We need the piece that joins a belt-drive servomotor to the back of a machine wall. Take the shaft axis as datum. The motor has a flange 119.4 mm square at its mounting face, a 110 mm pilot, 3 mm high, and four M8 screws on a 145 mm circle, on the diagonals; they reach 8.2 mm past the motor's mounting face. From the other side, the machine's four M6 screws sit on a 125 mm circle at top, bottom and both sides. They run in slots and are loosened whenever the belt is tensioned. The wall must seat flat. The belt pulls sideways with up to 435 N, 36 mm in front of the motor's face, and the motor weighs about 7 kg and reacts 10 N m. A 65 mm pulley passes through the middle. There is 160 mm square of room and coolant mist about. 3,000 a year.

Both sets of screws need threads here, and the M6 ones are worked again and again, so I choose S235 steel over aluminium. The plate is 9.53 mm thick: the M8 screws end 1.3 mm below the front face, and the M6 thread is 1.6 diameters long. The M6 screws may reach at most 9 mm into the plate: their holes run through, and the motor's flange covers the holes' inner edges by 0.2 mm, so a longer screw would strike it.

The M6 holes set the outline. Their outer edges lie 65.5 mm from the axis, so a 130 mm square would cut into them; 140 mm leaves 4.5 mm. The corners are cut off by 8 mm.

The bore is 110.1 mm right through, which centres the pilot and lets the pulley pass. A 0.5 mm chamfer on the motor's side leads the pilot in. 

Friction in the slots must hold belt pull, weight and torque: (435 + 70) / 4 + 10 / (4 × 0.0625) = 166 N per M6 screw. At a coefficient of 0.1 that takes 1.7 kN of clamping.

The outline is laser-cut; the bore and the eight threads are machined in one set-up, so they share one centre. Paint keeps off rust; the bore and the threads are masked and oiled instead, since a coat of 0.05 mm would use up the pilot's 0.1 mm of play.

CAD program (FreeCAD, mm):

```python
"""Mounting plate."""

import FreeCAD as App
import Part
from FreeCAD import Vector
from math import cos, radians, sin

BOLT_CIRCLE = 145
BOLT = 8
PILOT_D = 110
LEAD_IN = 0.5
PLATE, PLATE_T, PLATE_CORNER, PLATE_BORE = 140, 9.53, 8, PILOT_D + 0.1
PLATE_CIRCLE, PLATE_SCREW = 125, 6
DIAGONALS, SIDES = (45, 135, 225, 315), (0, 90, 180, 270)


def polar(r, angle):
    return r * cos(radians(angle)), r * sin(radians(angle))


BOLT_XY = [polar(BOLT_CIRCLE / 2, a) for a in DIAGONALS]
PLATE_XY = [polar(PLATE_CIRCLE / 2, a) for a in SIDES]


def outline(points):
    """A face through points."""
    corners = [Vector(x, y, 0) for x, y in points]
    return Part.Face(Part.makePolygon(corners + corners[:1]))


def octagon(half, flat):
    return [(half, -flat), (half, flat), (flat, half), (-flat, half), (-half, flat), (-half, -flat), (-flat, -half), (flat, -half)]


plate = outline(octagon(PLATE / 2, PLATE / 2 - PLATE_CORNER)).extrude(Vector(0, 0, PLATE_T))
plate = plate.cut(Part.makeCylinder(PLATE_BORE / 2, PLATE_T))
bore_rim = [e for e in plate.Edges if isinstance(e.Curve, Part.Circle) and abs(e.CenterOfMass.z - PLATE_T) < 1e-4]
plate = plate.makeChamfer(LEAD_IN, bore_rim)

holes = [Part.makeCylinder(BOLT / 2, PLATE_T, Vector(x, y, 0)) for x, y in BOLT_XY]
holes += [Part.makeCylinder(PLATE_SCREW / 2, PLATE_T, Vector(x, y, 0)) for x, y in PLATE_XY]
plate = plate.cut(holes)

result = plate
Part.show(result)
```
